In a three-phase choke, each iron limb stands between two yokes. This plate lies against a limb's front or rear face and ties the yokes together. Heights are from the lower yoke's underside.

- The limb is 60 mm wide and 75 mm deep. The yokes are 60 mm high and start at 0 and 245 mm.
- On the limb's centre line, bolts in 12.5 mm insulating tubes cross the yokes at 30 and 275 mm. The upper washers are 28 or 30 mm across.
- The upper yoke is pressed home before bolting. Shims of 0.05 to 0.8 mm shift its height.
- A coil former with a 61 x 84 mm bore and 0.5 mm corner radii surrounds the limb, two opposite plates and a wedge.
- The plate must not bridge the limb's gaps magnetically.
- A fault parts the yokes with an estimated 3 kN.
- Some are earthed along the lower yoke's underside.
- Parts nearby reach up to 180 °C.
- 2,400 a year.

The plate has to tie the yokes together without becoming a magnetic path beside the gaps. That rules out mild steel, so I use austenitic stainless 304, which can also be welded to the yoke for earthing. A flat outline with two openings is laser cut, then tumbled to deburr it.

- **Thickness, 3 mm:** the former leaves 84 − 75 = 9 mm, so two plates leave 3 mm for the wedge. If one plate took the whole fault force, the stress beside a hole would be 3,000/((60 − 13) × 3) = 21 MPa.
- **Width, 60 mm:** this matches the limb and just clears the former's corner radii.
- **Lower end:** it is flush with the yoke's underside, where the earthing seam runs. The hole is 13 mm.
- **Upper slot, 13 x 18 mm:** the tube can move 2.75 mm up or down, against 0.25 mm in a round hole, so the yoke seats on the limb first. Within that travel only friction holds the yoke, so 3 kN there is to be tested.
- **Length, 300 mm:** the upper washer gets a full seat.

The model, in CadQuery:

```python
"""Tie plate. Holds the yokes on a limb; non-magnetic, so that it doesn't bridge the gaps."""

import cadquery as cq

HEIGHT = 315
LIMB = 60  # width of a limb and height of a yoke
CORE_LIFT = 10  # air under the lower yoke
LOW_Z = CORE_LIFT + LIMB / 2  # the two rows of bolts
HIGH_Z = HEIGHT - LIMB / 2
BOLT_HOLE = 13  # takes the insulating tube
TIE_T = 3
TIE_END = 25  # above the upper bolt
TIE_L = HIGH_Z + TIE_END - CORE_LIFT  # from the core's underside
TIE_SLOT = 18  # at the upper bolt, so that the yoke is pressed home on the limbs

plate = (
    cq.Workplane("XY")
    .moveTo(0, TIE_L / 2)
    .rect(LIMB, TIE_L)
    .moveTo(0, LOW_Z - CORE_LIFT)
    .circle(BOLT_HOLE / 2)
    .moveTo(0, HIGH_Z - CORE_LIFT)
    .slot2D(TIE_SLOT, BOLT_HOLE, 90)
    .extrude(TIE_T)
)

result = plate
```
